- Job: the moving stop of a robot's turning base. A dog on the column pushes it along a fixed rod until it meets a buffer, so the column can turn 180° each way.
- Datum: the rod's axis, with the slider at mid-travel.
- Rod: horizontal, 39.94 mm diameter. Travel is 50 mm each way; the buffer rings, 55 mm outside, have their faces 75 mm from the middle.
- Dog: a post 40 × 40 mm whose lower end passes 35 mm above the rod axis. It widens at 64 mm above the axis, and nothing may touch there.
- Below: a trough 72 mm wide, its floor 36 mm under the axis and its walls 18 mm high.
- Load: 59 kN along the rod at the drive's peak. In an overrun, about 170 kN for an instant, where the dog touches.
- Open to workshop dirt; 200 a year.

The slider has to run freely, stay upright and survive a blow that lands above its rod.

- **Material and process:** C45, milled from a block, bored and blackened.
- **Length 50 mm:** the buffers at 75 mm less the 50 mm travel leave 25 mm each side of the middle.
- **Height:** the top stands 60 mm above the axis. That overlaps the dog by 25 mm and stays 4 mm under its wider neck. At 170 kN the contact carries 170,000 / (40 × 25) = 170 MPa on average. But the post swings on a radius of 342 mm and stands about 0.8° out of square when the slider meets its buffer, so its outer edge bears first, and an overrun can dent the slider's end there.
- **Width 62 mm:** this leaves 11 mm beside the bore and 5 mm to each trough wall. The flat foot reaches 16 mm into the trough, so the slider cannot swing round the rod.
- **Bore 40 mm:** 0.06 mm of running play, with a lead-in at one end.

The blow acts about 47 mm above the rod and tilts the slider, so an overrun may bruise the bore's ends. After one, the slider is checked and replaced if marked.

CAD program (CadQuery, mm):

```python
"""Stop slider. The rod's axis is z, y is up, and z = 0 is one end of the slider, 25 from its middle."""

import cadquery as cq

LEAD = 1
SLIDER_LENGTH = 50
STOP_ROD_D = 40
STOP_TROUGH = 36

SLIDER_SIDE = ((-31, 2 - STOP_TROUGH), (31, 2 - STOP_TROUGH), (31, 60), (-31, 60))

slider = (
    cq.Workplane("XY")
    .polyline(SLIDER_SIDE)
    .close()
    .extrude(SLIDER_LENGTH)
    .faces(">Z")
    .workplane(origin=(0, 0, 0))
    .hole(STOP_ROD_D)
    .faces(">Z")
    .edges("%CIRCLE")
    .chamfer(LEAD)
    .edges("|Z and >Y")
    .fillet(4)
)

result = slider
```
